Four hinge positions on each exerciser, 2,000 a year, need a cover that keeps dirt and fingers off the pivot and gives the machine its accent colour. Each position has a 26.00 mm bore in a flat metal face, at least 4 mm deep; at three of them a screw head 13 mm in diameter sits on the pivot's axis, and in the worst position stands 0.5 mm proud of the face. At two positions a hand-grip post stands 20 mm from the axis, leaving a radius of 15.5 mm free up to 3 mm above the face and 14 mm from 6 mm up. The covers are knocked in handling and wiped daily, and must stay on without visible fasteners.

A press fit needs no fastener and can't be undone by a curious user. The cap is turned from aluminium 6061 and anodised blue, which gives a colour that wiping won't lift as it might a paint film. The fit is masked during anodising.

The spigot is 26.07 mm in diameter and 4 mm long, so it grips the bore with 0.07 mm of interference. Its end is chamfered 0.5 mm to start straight.

The head is 30 mm across and 3 mm high, which covers the bore's edge by 2 mm all round and clears the grip post by 0.5 mm. Its rim is rounded to 2 mm so that knocks glance off.

Inside, a 22 mm bore leaves a 1.5 mm top. The proud screw head then has 1 mm above it. A shallow dish, 8 mm wide and 0.5 mm deep, marks the centre.

The model, in build123d:

```python
"""Hinge cap."""

from build123d import *

LOW = (Align.CENTER, Align.CENTER, Align.MIN)
HIGH = (Align.CENTER, Align.CENTER, Align.MAX)
LEAD_IN = 0.5
CAP_D, CAP_H, CAP_DISH = 30, 3, (8, 0.5)
CAP_SEAT, CAP_TIGHT, CAP_IN, CAP_WALL, CAP_TOP = 26, 0.07, 4, 2, 1.5


def rims(shape, d, z=None):
    """The circular edges of diameter d, at height z if one is given."""
    return shape.edges().filter_by(GeomType.CIRCLE).filter_by(lambda e: abs(2 * e.radius - d) < 0.005 and (z is None or abs(e.arc_center.Z - z) < 0.005))


with BuildPart() as cap:
    Cylinder(CAP_D / 2, CAP_H, align=LOW)
    fillet(rims(cap, CAP_D, CAP_H), 2)
    Cylinder((CAP_SEAT + CAP_TIGHT) / 2, CAP_IN, align=HIGH)
    chamfer(rims(cap, CAP_SEAT + CAP_TIGHT, -CAP_IN), LEAD_IN)
    with Locations((0, 0, CAP_H - CAP_TOP)):
        Cylinder(CAP_SEAT / 2 - CAP_WALL, CAP_IN + CAP_H, align=HIGH, mode=Mode.SUBTRACT)
    with Locations((0, 0, CAP_H)):
        Hole(CAP_DISH[0] / 2, CAP_DISH[1])

result = cap.part
```
